- A band that covers the lower edge of a round robot and hides the joint between floor plate and side covers.
- Datum: the robot's axis and the floor.
- It is fixed from below to a steel plate, radius 242, underside at 86 mm. Over each drive wheel the plate is cut away by a notch 184 mm wide. M4 threads lie at radius 227, at 22, 55, 125 and 158° either side of the front.
- The side covers stand on the plate from 90 mm up; their outer radius is 247. The band must overlap them outside.
- Drive wheels reach out to 216 mm on both sides.
- A floor sensor's beam slants down and outward at 45° and crosses radius 250 at 62 mm above the floor. It must stay free. Such sensors sit on the plate's underside at front and rear, and their housings reach out to radius 235.6.
- Hands reach under the band to brake levers.
- Outer limit: radius 280. No bumper duty; light knocks and wiping with disinfectant.
- 1,000 a year.

A closed ring half a metre across, seen from all sides, is best moulded in one piece. ABS takes the knocks and the wiping.

The ring runs from 77 to 125 mm above the floor. Its lower edge clears the middle of the sensor's beam by 10 mm and leaves room for a hand; the ledge inside comes nearer to the beam, to 6.4 mm. The lower edge is rounded by 1 mm outside and inside; left square inside, it would scrape the back of a hand that passes there. The outside is 503 mm across at the top and narrows downward by 0.6° of draft. The 2.5 mm wall leaves about 1.6 mm to the covers, which it overlaps by 35 mm.

A 3 mm ledge inside, in to radius 238, bears against the plate's underside, except at the two wheel notches, which it spans freely. Eight tabs carry it on to the screws. Their holes are radial slots with 2.4 mm of play, since shrinkage varies on a ring this large.

Shrinkage and the play at the screws can shift the ledge by 0.6 mm. In to radius 236 it would pass the floor sensors' housings by only 0.4 mm; ending at 238 leaves 2.4 mm there and still 4 mm on the plate. At its full 3 mm it would also meet the wall thicker than the wall itself, and a sink mark would run round the visible outside. So it is thinned from below to 1.5 mm, 60% of the wall, over the last 4 mm before the wall, and the tabs end short of this thin root.

Over each drive wheel the top edge dips by 23 mm. The mould parts along this edge, and the dips have sloping flanks so that the steel closes without rubbing.

CAD program (build123d, mm):

```python
"""Skirt. Origin on the robot's axis at the band's lower edge, 77 mm above the floor; the front is -x."""

import math
from build123d import *

DRAFT = 0.6  # degrees on the tall gloss walls
LEAN = math.tan(math.radians(DRAFT))
WALL = 3  # of ledge and tabs
RIB_ROOT = 0.8  # radius of the inside corners between ledge and wall; more would deepen the sink mark outside
CLEAR = {3: 3.4, 4: 4.5, 5: 5.5, 6: 6.6, 8: 9, 10: 10.5}  # clearance holes
SLOT_PLAY = 2.4  # of the radial slots, which take up the scatter in a large moulding's shrinkage


def polar(r, angle):
    """The point at radius r, so many degrees from the front toward the left."""
    return -r * math.cos(math.radians(angle)), -r * math.sin(math.radians(angle))


def both_sides(r, *angles):
    return [polar(r, side * angle) for angle in angles for side in (1, -1)]


PLATE_Z = 86
SKIRT_Z, SKIRT_H, SKIRT_R, SKIRT_DIP, DIP_FLAT, DIP_END = 77, 48, 251.5, 23, 68, 106
SKIRT_LEDGE_R, SKIRT_SCREW_R, SKIRT_ANGLES = 238, 227, (22, 55, 125, 158)
SKIRT_ROOT_W, SKIRT_ROOT_T = 4, 1.5  # the ledge's thin root before the wall, against a sink mark outside: width, thickness
SKIRT_SCREWS = both_sides(SKIRT_SCREW_R, *SKIRT_ANGLES)


def outline(points, plane=Plane.XY):
    """A sketch through the corners (u, v); a third number rounds that corner."""
    with BuildSketch(plane) as sketch:
        Polygon(*[p[:2] for p in points], align=None)
        for u, v, *radius in points:
            if radius:
                fillet(sketch.vertices().sort_by_distance((u, v, 0))[0], radius[0])
    return sketch.sketch


def spun(*points):
    """A solid of revolution about z through the corners (r, z)."""
    with BuildPart() as solid:
        revolve(outline(points, Plane.XZ), Axis.Z)
    return solid.part


def slotted(places, d, z0, z1):
    """Slots that point at the robot's axis."""
    with BuildPart() as slots:
        with BuildSketch(Plane.XY.offset(z0)):
            for x, y in places:
                with Locations((x, y)):
                    SlotCenterToCenter(SLOT_PLAY, d, rotation=math.degrees(math.atan2(y, x)))
        extrude(amount=z1 - z0)
    return slots.part


SKIRT_SEAT = PLATE_Z - SKIRT_Z


def skirt_r(z):
    return SKIRT_R - (SKIRT_H - z) * LEAN


def skirt_dip():
    """What the top edge leaves free over the drive wheels."""
    top, low, far = SKIRT_H + 0.1, SKIRT_H - SKIRT_DIP, DIP_END + 30
    with BuildPart() as dip:
        with BuildSketch(Plane.XZ):
            with BuildLine():
                FilletPolyline((-far, top), (-DIP_END, top), (-DIP_FLAT, low), (DIP_FLAT, low), (DIP_END, top), (far, top), radius=30)
                Polyline((far, top), (far, top + 9), (-far, top + 9), (-far, top))
            make_face()
        extrude(amount=SKIRT_R + 5, both=True)
    return dip.part


inner, under, root = SKIRT_R - 2.9, SKIRT_SEAT - WALL, SKIRT_SEAT - SKIRT_ROOT_T
with BuildPart() as skirt:
    add(spun((skirt_r(0), 0, 1), (SKIRT_R, SKIRT_H), (inner + (SKIRT_H - SKIRT_SEAT) * LEAN, SKIRT_H), (inner, SKIRT_SEAT, RIB_ROOT), (SKIRT_LEDGE_R, SKIRT_SEAT), (SKIRT_LEDGE_R, under),
             (inner - SKIRT_ROOT_W - 0.5, under), (inner - SKIRT_ROOT_W, root), (inner - 0.2, root, RIB_ROOT), (inner - 0.1, 0, 1)))
    with BuildSketch(Plane.XY.offset(under)):  # screw tabs, which end before the thin root
        for angle in SKIRT_ANGLES:
            with Locations(Rot(0, 0, angle) * Pos(-SKIRT_SCREW_R - 4, 0), Rot(0, 0, -angle) * Pos(-SKIRT_SCREW_R - 4, 0)):
                SlotCenterToCenter(8, 18)
    extrude(amount=WALL)
    add(slotted(SKIRT_SCREWS, CLEAR[4], 0, SKIRT_SEAT), mode=Mode.SUBTRACT)
    add(skirt_dip(), mode=Mode.SUBTRACT)

result = skirt.part
```
